- Job: the long straight member between two pivots of a balanced microscope arm. It ties the counterweight's lever to the tail of the upper arm.
- The pivots are parallel and 1,270 mm apart. Each eye has a flat facing the other, 35 mm from the lower pivot and 20 mm from the upper one.
- A welded end plug takes 3 mm between each flat and this part. The flats are 39 mm wide along the pivots, between two shoulders, which limits the width here. Across the pivots the lower flat measures 38.7 mm and the upper one only 22.7 mm.
- Pull: about 2.5 kN with the linkage leaned 45° and the arm level. If the counterweight is propped and someone heaves the head upward, this can turn into a push of up to 2 kN.
- Staff may grab or lean on it when moving the stand: 300 N sideways at the middle.
- Stretch shows as movement of the microscope, four to six times enlarged.
- Painted, indoors. Quantity: 300 a year.

Leaning sets the section, not the pull. 300 N at the middle of 1,270 mm gives 95 N m. A 20 × 2 mm tube has a section modulus of 464 mm³ and would reach 205 MPa, close to the yield of S235. A 38 × 2 mm tube has 1,935 mm³ and sees 49 MPa. It also just fits between the shoulders of the 39 mm flats. Across the pivots it overhangs the upper flat by about 7.6 mm on each side, which the solid plug bridges.

The rest follows easily. The wall's area is 226 mm², so 2.5 kN gives 11 MPa and stretches the tube by 0.06 mm. Buckling would need about 47 kN, far above the 2 kN push.

Mild steel tube welds directly to steel plugs and needs only a saw. The length is 1,270 − 35 − 20 − 2 × 3 = 1,209 mm. The ends are cut square and left plain, because the plugs centre themselves in the bore and a welding jig sets the two eyes parallel.

The part in build123d (millimetres):

```python
"""Rear rod. Its lower end lies on z = 0, 38 mm from the lower pivot, and z runs toward the upper one."""

import functools
import math
from build123d import *

UPPER, LOWER = 860, 410  # together the distance between the two pivots
WORLD = Location()


def revolved(profile):
    """A solid of revolution about z through corners (d, z); (d, z, c) has a chamfer c, or a radius -c."""
    corners, edges = [Vector(p[0] / 2, 0, p[1]) for p in profile], []
    breaks = []
    for k, (p, here) in enumerate(zip(profile, corners)):
        size = p[2] if len(p) > 2 else 0
        back, ahead = (corners[k - 1] - here).normalized(), (corners[(k + 1) % len(corners)] - here).normalized()
        half = math.radians(back.get_angle(ahead) / 2)
        leg = size if size >= 0 else -size / math.tan(half)
        breaks.append((here + back * leg, here + ahead * leg))
        if size > 0:
            edges.append(Edge.make_line(*breaks[-1]))
        elif size < 0:
            edges.append(Edge.make_three_point_arc(breaks[-1][0], here + (back + ahead).normalized() * (-size / math.sin(half) + size), breaks[-1][1]))
    edges += [Edge.make_line(a[1], b[0]) for a, b in zip(breaks, [*breaks[1:], breaks[0]]) if (a[1] - b[0]).length > 1e-6]
    return Solid.revolve(Face(Wire(edges)), 360, Axis.Z)


def turn(profile, places=(WORLD,), mode=Mode.ADD):
    """Revolves a profile, and adds or cuts it at each place."""
    solid = revolved(profile)
    add([solid.moved(place) for place in places], mode=mode)


@functools.cache
def make_ring(d, outside, height):
    """A plain ring or tube, standing on z = 0."""
    with BuildPart() as washer:
        turn([(d, 0), (outside, 0), (outside, height), (d, height)])
    return washer.part


ROD_D = 38
ROD_WALL = 2
LOW_EYE, TOP_EYE = (80, 77, 35), (46, 58, 20)  # diameter, length, flat
PLUG_HEAD = 3
ROD_LENGTH = UPPER + LOWER - LOW_EYE[2] - TOP_EYE[2] - 2 * PLUG_HEAD

with BuildPart() as rod:
    add(make_ring(ROD_D - 2 * ROD_WALL, ROD_D, ROD_LENGTH))

result = rod.part
```
